Behind the seat of a single-seat vehicle, two posts carry the cross beam on which a large front-opening hatch turns. Each stands on a 40 mm wide aluminium floor rail and ends under the beam, 815 mm higher. Measured up from its foot, a 40 mm square seat rail meets the front face at 320 mm and a 40 mm cross beam for the hatch's struts at 495 mm; an equipment rack of aluminium sheet lies on the rear face from 80 mm upward. All these joints are permanent. The hatch drive can put a bending moment of 247 N m on one post, and the vehicle lives outdoors. Ten a year.

Every neighbour is aluminium and joined for good, so I use a welded aluminium post. A 40 x 40 x 3 mm square tube of 6061-T6 gives flat faces front and rear for the seat rail, strut beam and rack, and matches the 40 mm rail below.

Its section modulus is 5,100 mm³. The hatch's full moment on one post gives 247,000 / 5,100 = 48 MPa, less than half of what the metal still bears beside a weld.

The tube is sawn square to 815 mm, so it fills the height between rail and beam without notches. Both ends are welded shut, and the last weld would blow out as the trapped air heats. One 3 mm vent, drilled in a jig 15 mm above the foot, lets the air out. The post is coated with the finished frame.

The model, in CadQuery:

```python
"""Upright, drawn lying along X about its middle: its foot is at X = -407.5, and its front face, with the vent, at Z = -20."""

import cadquery as cq

TUBE, TUBE_WALL = 40, 3
VENT_D, UPRIGHT_VENT_H = 3, 15  # each tube that is welded shut has a vent
FRAME_Z = 205
FRAME_TOP = FRAME_Z + TUBE
HINGE_BEAM_Z = 1080
UPRIGHT_L = HINGE_BEAM_Z - TUBE / 2 - FRAME_TOP

vent = (
    cq.Workplane("XY", origin=(UPRIGHT_VENT_H - UPRIGHT_L / 2, 0, -TUBE / 2))
    .circle(VENT_D / 2)
    .extrude(TUBE_WALL)
)

result = (
    cq.Workplane("YZ")
    .rect(TUBE, TUBE)
    .rect(TUBE - 2 * TUBE_WALL, TUBE - 2 * TUBE_WALL)
    .extrude(UPRIGHT_L / 2, both=True)
    .cut(vent)
)
```
